Body-side half of a toy robot's right arm, 100,000 a year. A child swings the arm ±90° at the shoulder and it stays put. Datum: shoulder axis, in the joint plane with the outer half.
- Torso: bearing 10.3 mm in bore, from 9.6 to 13.2 mm inboard
- Behind the bearing: a rubber ring needing a 1.25 mm gap, then a 2.6 mm retainer held by a 2.2 mm screw. The retainer has a key 2.6 wide and 2.2 high, and must turn with the arm
- Outer half: two 2.2 mm screws from the inboard side, 3.5 behind and 11 below the axis, and 11 behind and 32 below. They go into its 4.5 mm posts, which stand 1 mm past the joint plane into this half
- Hand: 7 mm peg turning in the joint plane, 3.1 behind and 47 below, pointing forward 36° from straight down. Inside the arm it carries a rubber ring in a 1.25 mm gap behind a 1.8 mm wall, then a 2.2 mm retainer whose lug sweeps a 6.4 mm radius in this half
- Loads: 90 N pull on the hand, 0.34 N m twist at the shoulder
- Indoors, dropped often

Making the shoulder peg part of this half saves a joint where the load is highest. The peg is 10 mm thick and ends 14.45 mm inboard, which leaves exactly the ring's 1.25 mm gap behind the bearing. A 15 mm collar at its root runs on the torso's face.

With 90 N pulling along the arm, the root bends under 90 × 9.6 = 864 N mm, or about 9 MPa. ABS takes that and survives drops. A sideways pull bends the root far more and is to be tested. A slot across the peg's end takes the retainer's key, so the twist does not rest on the screw, and a pilot hole down the middle takes the screw.

The rest is a half shell with 1.8 mm walls, injection moulded and drawn square to the joint. Peg, screw tubes and wells all lie along that draw. The screw heads sink into 5 mm wells on the side that faces the body, out of sight. Half of a 7.3 mm bore is left at the wrist.

The part in CadQuery (millimetres):

```python
"""Right arm inner."""

import math
import cadquery as cq

WALL, DRAFT, BOSS_DRAFT, LEAD_IN = 1.8, 1.0, 0.6, 0.3
ARM_X = 51
ARM = [
    (0, 16.3, 0, 2, 2, 1.5, 0.2, 0.2), (0, 15.3, 0, 6.8, 6, 3.6, 0.5, 0.15), (0, 11.5, 0, 12.4, 8.2, 7.2, 0.8, 0.15), (0, 5, 0, 16, 8.7, 10.5, 0.88, 0.15), (0.5, -2, 0, 16.6, 8.8, 12.4, 0.88, 0.15),
    (3, -10, 0, 14.8, 8.7, 13, 0.8, 0.2), (7.3, -17, 0, 11.3, 7.8, 12.2, 0.55, 0.25), (10, -25, 0, 9.6, 7.2, 11.6, 0.4, 0.2),
]
FOREARM = [(9.5, -19.5, 0, 8.5, 6, 10.4, 0.4, 0.2), (10, -21, 0, 11.3, 8.3, 13, 0.4, 0.2), (11.3, -27, 6, 11.7, 8.6, 13, 0.35, 0.15), (10.3, -35, 22, 11.2, 8.8, 11.5, 0.25, 0.1), (6, -43, 35, 9.3, 9.1, 9.4, 0, 0), (1.3, -49.5, 36, 8.7, 8.7, 8.7, 0, 0)]
WRIST_AT, WRIST_LEAN = (0, 3.1, -47), 36
PILOT, PASS_D, WELL_D, POST_D, TUBE_D, SPIGOT, SEAT = 1.75, 2.5, 5, 4.5, 7.4, 1, 2.8  # bosses for 2.2 mm tapping screws
ARM_SCREWS = [(3.5, -11), (11, -32)]
SHOULDER_PEG = 10
WRIST_PEG = 7
RING_GAP = 1.25
SHOULDER_IN, SHOULDER_OUT = 37.8, 41.4  # the faces of its bearing
PEG_KEY = (2.6, 2.2)


def slope(degrees):
    return math.tan(math.radians(degrees))


def oval(left, right, front, back, full, count=32):
    """Points (x, y) round a section; full(x, y) is its fullness in that quarter."""
    points = []
    for k in range(count):
        a = (k + 2.5) * 2 * math.pi / count
        c, s = math.cos(a), math.sin(a)
        r = math.sqrt(2 / (1 + math.sqrt(1 - full(c, s) * (2 * c * s) ** 2)))
        points.append((r * c * (right if c > 0 else left), r * s * (back if s > 0 else front)))
    return points


def spine_rings(rows):
    rings = []
    for y0, z0, lean, depth, inward, outward, full_in, full_out in reversed(rows):
        a = math.radians(lean)
        section = oval(inward, outward, depth, depth, lambda c, s: full_out if c > 0 else full_in)
        rings.append([cq.Vector(x, y0 + y * math.cos(a), z0 - y * math.sin(a)) for x, y in section])
    return rings


def even(rings, pitch):
    """Rings at even steps, on curves that pass through the given ones and never overshoot them."""
    flat = [[v for p in ring for v in p.toTuple()] for ring in rings]
    steps = [math.dist(a, b) / math.sqrt(len(a) / 3) for a, b in zip(flat, flat[1:])]
    rates = [[(v - u) / h for u, v in zip(a, b)] for a, b, h in zip(flat, flat[1:], steps)]
    slopes = [rates[0], *([2 * p * q / (p + q) if p * q > 0 else 0 for p, q in zip(a, b)] for a, b in zip(rates, rates[1:])), rates[-1]]
    out, count = [], math.ceil(sum(steps) / pitch)
    for i in range(count + 1):
        s, k = i * sum(steps) / count, 0
        while k < len(steps) - 1 and s > steps[k]:
            s, k = s - steps[k], k + 1
        t, h = s / steps[k], steps[k]
        r = [(1 + 2 * t) * (1 - t) ** 2 * a + t * (1 - t) ** 2 * h * p + t * t * (3 - 2 * t) * b + t * t * (t - 1) * h * q for a, b, p, q in zip(flat[k], flat[k + 1], slopes[k], slopes[k + 1])]
        out.append([cq.Vector(*r[j:j + 3]) for j in range(0, len(r), 3)])
    return out


def hull(rings, wall=0.0, pitch=4.0, seam=0):
    """A smooth solid through closed rings of points; with a wall, the room inside it."""
    rings = even([ring[seam:] + ring[:seam] for ring in rings], pitch)
    if wall:
        last, n = len(rings) - 1, len(rings[0])

        def normal(i, j):
            along = rings[i][(j + 1) % n] - rings[i][j - 1]
            return along.cross(rings[min(i + 1, last)][j] - rings[max(i - 1, 0)][j]).normalized()

        inner = [[p - normal(i, j) * wall for j, p in enumerate(ring)] for i, ring in enumerate(rings)]
        for i in (0, last):  # the ends stay flat
            a, b, c = rings[i][0], rings[i][n // 3], rings[i][2 * n // 3]
            way, middle = (b - a).cross(c - a).normalized(), sum(inner[i], cq.Vector()) * (1 / n)
            inner[i] = [p - way * (p - middle).dot(way) for p in inner[i]]
        rings = inner
    wires = [
        cq.Wire.assembleEdges([cq.Edge.makeSpline(ring, periodic=True, parameters=list(range(len(ring) + 1)))])
        for ring in rings
    ]
    return cq.Workplane(obj=cq.Solid.makeLoft(wires))


def turned(at, points):
    """A solid of revolution: (radius, height) along -x."""
    return (
        cq.Workplane("XY", origin=at)
        .polyline([(-h, r) for r, h in points])
        .close()
        .revolve(360, (0, 0, 0), (1, 0, 0))
    )


def screw_tube(at):
    r = TUBE_D / 2
    return turned(at, [(0, 0), (r, 0), (r + 60 * slope(BOSS_DRAFT), 60), (0, 60)])


def screw_well(at):
    socket, r = POST_D / 2 + 0.12, WELL_D / 2
    return turned(at, [(0, -0.5), (socket + LEAD_IN, -0.5), (socket + LEAD_IN, 0), (socket, LEAD_IN), (socket, SPIGOT), (PASS_D / 2, SPIGOT), (PASS_D / 2, SEAT), (r, SEAT), (r + 60 * slope(BOSS_DRAFT), SEAT + 60), (0, SEAT + 60)])


WRIST = cq.Plane(
    origin=WRIST_AT,
    xDir=(1, 0, 0),
    normal=(0, -math.sin(math.radians(WRIST_LEAN)), -math.cos(math.radians(WRIST_LEAN))),
)  # z runs toward the fist


def arm_body(wall=0.0):
    if wall:
        body = hull(spine_rings(ARM[:-1] + FOREARM[2:]), wall, 2.5, 5)
    else:
        body = hull(spine_rings(ARM), 0, 2).union(hull(spine_rings(FOREARM), 0, 1.5, 7))
    eaves = -wall - 20 * slope(DRAFT)
    gable = (
        cq.Workplane("XZ")
        .polyline([(-20, eaves), (0, -wall), (20, eaves), (20, 10), (-20, 10)])
        .close()
        .extrude(20, both=True)
    )
    return body.cut(cq.Workplane(obj=gable.val().moved(cq.Location(WRIST))))


SHOULDER_END = SHOULDER_IN - RING_GAP - ARM_X  # where the peg ends, from the arm's middle


def arm_half():
    wrist_bore = (
        cq.Workplane(WRIST)
        .workplane(offset=-WALL - 1)
        .circle((WRIST_PEG + 0.3) / 2)
        .extrude(WALL + 2)
    )
    return (
        arm_body()
        .cut(cq.Workplane("XY").box(300, 700, 700, centered=(False, True, True)))
        .cut(arm_body(WALL))
        .cut(wrist_bore)
    )


def make_left_arm_inner():
    r, face = SHOULDER_PEG / 2, ARM_X - SHOULDER_OUT
    arm = arm_half().union(
        turned((0, 0, 0), [(0, face - 1.6), (r + 2.5, face - 1.6), (r + 2.5, face), (r + 0.03, face), (r - 0.03, -SHOULDER_END - LEAD_IN), (r - LEAD_IN, -SHOULDER_END), (0, -SHOULDER_END)])
    )

    # Bosses, ending in the middle of the shell's wall
    core = arm_body(WALL / 2)
    for y, z in ARM_SCREWS:
        arm = arm.union(screw_tube((0, y, z)).intersect(core))
    for y, z in ARM_SCREWS:
        arm = arm.cut(screw_well((0, y, z)))

    # The pilot hole, and the slot across the peg's end that takes its retainer's key
    wide, high = PEG_KEY
    end = cq.Workplane("YZ", origin=(SHOULDER_END - 0.5, 0, 0))
    pilot = end.circle(PILOT / 2).extrude(9.5)
    slot = end.rect(SHOULDER_PEG + 0.4, wide + 0.12).extrude(high + 0.65)
    slot = slot.union(end.circle((PASS_D + 0.5) / 2).extrude(high + 0.65))
    return arm.cut(pilot).cut(slot)


def make_right_arm_inner():
    return make_left_arm_inner().mirror("YZ")


result = make_right_arm_inner()
```
